The moving electrode holder of a spot welding gun is live at about 9 V, and the steel head that pushes it is earthed. A flat piece must keep the two apart while 5.5 kN passes through it. Taking the push axis as zero, the holder's face covers -36 to 28 mm across and -43 to 18 mm in height, with a 22 mm wide lug up to 36 mm. The head covers ±30 mm across from -29 to 12 mm, narrows to a 19 mm wide tongue up to 38 mm, and has an arm out to 49 mm on one side. Three insulating bushes, 8.95 mm in diameter, cross the joint at (0, 29), (-21, -20) and (21, -20), each round an M6 screw that clamps the joint at 5 N m. On the push axis the head's face has a 22.6 mm wide countersink, whose screw head lies just under the face. Spatter and water get there. Yearly need: 200.

Metal dust and spatter could bridge a joint whose insulator ends flush. The outline therefore follows the area where head and holder overlap and stands a little beyond it. It is 62 mm wide and reaches from -32 to 39 mm in height, with a narrow tongue at the top.

The load is mild for the material. At 5 N m the three M6 screws clamp with about 4.2 kN each, 12.5 kN in all, and the squeeze adds 5.5 kN. Without the holes and the countersink, roughly 2,400 mm² bear, so 18 kN is 7.5 MPa, most of it there all the time. Phenolic laminate bears that without creeping much, and it stays flat, which a rubber or soft plastic sheet wouldn't. At 3 mm thick it insulates 9 V many times over and can be handled without breaking.

It is milled from sheet. The three holes are 9.1 mm, slightly larger than the bushes, so the bushes locate the holder and this piece carries only pressure. All corners are rounded, from 4 to 8 mm, so one cutter can run round the whole outline.

The model, in build123d:

```python
"""Head insulator."""

import math
from dataclasses import dataclass
from build123d import *

FRONT = (-1, 0, 0)
THREADS = {  # major diameter, pitch, tap drill
    "M3": (3, 0.5, 2.5), "M4": (4, 0.7, 3.3), "M5": (5, 0.8, 4.2), "M6": (6, 1, 5), "M8": (8, 1.25, 6.8), "M10": (10, 1.5, 8.5), "M12": (12, 1.75, 10.2),
    "M8x1": (8, 1, 7), "M12x1": (12, 1, 11), "M12x1.5": (12, 1.5, 10.5), "M16x1.5": (16, 1.5, 14.5), "M20x1.5": (20, 1.5, 18.5), "M22x1.5": (22, 1.5, 20.5),
    "G1/8": (9.728, 0.907, 8.8), "G1/4": (13.157, 1.337, 11.8)}  # ISO 228 pipe threads
DRILL_POINT = 140


@dataclass(frozen=True)
class Holes:
    """Like holes: their mouths, the way into the piece, and their steps."""
    name: str
    at: tuple
    way: tuple
    d: float
    depth: float
    through: bool = False
    thread: str = ""
    tapped: float = 0
    counterbore: tuple = ()
    countersink: float = 0
    fit: bool = False
    flat: bool = False
    point: float = DRILL_POINT


def drilled(name, at, way, d, depth, **more):
    return Holes(name, tuple(at), tuple(way), d, depth, **more)


def on_x(x, points):
    return [(x, y, z) for y, z in points]


def outline(corners):
    """A face from corners (u, v), (u, v, radius) or (u, v, -chamfer)."""
    spots, runs = [Vector(c[0], c[1]) for c in corners], []
    for k, (corner, spot) in enumerate(zip(corners, spots)):
        size = corner[2] if len(corner) > 2 else 0
        back, on = (spots[k - 1] - spot).normalized(), (spots[(k + 1) % len(spots)] - spot).normalized()
        half = math.radians(back.get_angle(on)) / 2
        leg = size / math.tan(half) if size > 0 else -size
        crown = spot + (back + on).normalized() * (size / math.sin(half) - size) if size > 0 else None
        runs.append((spot + back * leg, crown, spot + on * leg))
    edges = []
    for (start, crown, end), (following, _, _) in zip(runs, runs[1:] + runs[:1]):
        if crown is not None:
            edges.append(Edge.make_three_point_arc(start, crown, end))
        elif (end - start).length > 1e-6:
            edges.append(Edge.make_line(start, end))
        if (following - end).length > 1e-6:
            edges.append(Edge.make_line(end, following))
    face = Face(Wire(edges))
    return face if face.normal_at().Z > 0 else -face


def end(x):
    """Sketch plane (Y, Z); extrusions run rearward."""
    return Plane.YZ.offset(x)


def half_section(outside, inside=()):
    """The face that a turned piece is revolved from. Both lists are (diameter, z) or (diameter, z, -chamfer), front to rear."""
    inside = list(inside) or [(0, outside[0][1]), (0, outside[-1][1])]
    return outline([(p[0] / 2, *p[1:]) for p in [*outside, *inside[::-1]]])


def bore_holes(*sets):
    """Cuts holes into the piece that is being built."""
    for holes in sets:
        mouth = THREADS[holes.thread][0] if holes.thread else holes.d
        if holes.counterbore:
            wall = [(holes.counterbore[0], 0), holes.counterbore, (mouth, holes.counterbore[1])]
        elif holes.countersink:
            wall = [(holes.countersink, 0), (mouth, (holes.countersink - mouth) / 2)]
        else:
            wall = [(mouth, 0)]
        if holes.thread and holes.tapped < holes.depth:
            wall += [(mouth, holes.tapped), (holes.d, holes.tapped)]
        wall.append((wall[-1][0], holes.depth))
        point = 0 if holes.through or holes.flat else holes.d / 2 / math.tan(math.radians(holes.point / 2))
        tool = Solid.revolve(Plane.XZ * half_section(wall, [(0, 0), (0, holes.depth + point)]), 360, Axis.Z)
        add([Plane(at, z_dir=holes.way).location * tool for at in holes.at], mode=Mode.SUBTRACT)


def plate(plane, corners, thickness, *holes):
    with BuildPart() as piece:
        with BuildSketch(plane):
            add(outline(corners))
        extrude(amount=thickness)
        bore_holes(*holes)
    return piece.part


HEAD_X0 = 226
HEAD_INSULATOR_T = 3
HOLDER_SCREWS = [(0, 29), (-21, -20), (21, -20)]
HEAD_BUSH_D = 9
HEAD_INSULATOR = [(-12, 39, 8), (-12, 27, 4), (-32, 19, 6), (-32, -32, 8), (30, -32, 8), (30, 19, 6), (12, 27, 4), (12, 39, 8)]
HEAD_INSULATOR_HOLES = drilled("bushes", on_x(HEAD_X0, HOLDER_SCREWS), FRONT, HEAD_BUSH_D + 0.1, HEAD_INSULATOR_T, through=True)
HOLDER_X1 = HEAD_X0 - HEAD_INSULATOR_T

result = plate(end(HOLDER_X1), HEAD_INSULATOR, HEAD_INSULATOR_T, HEAD_INSULATOR_HOLES)
```
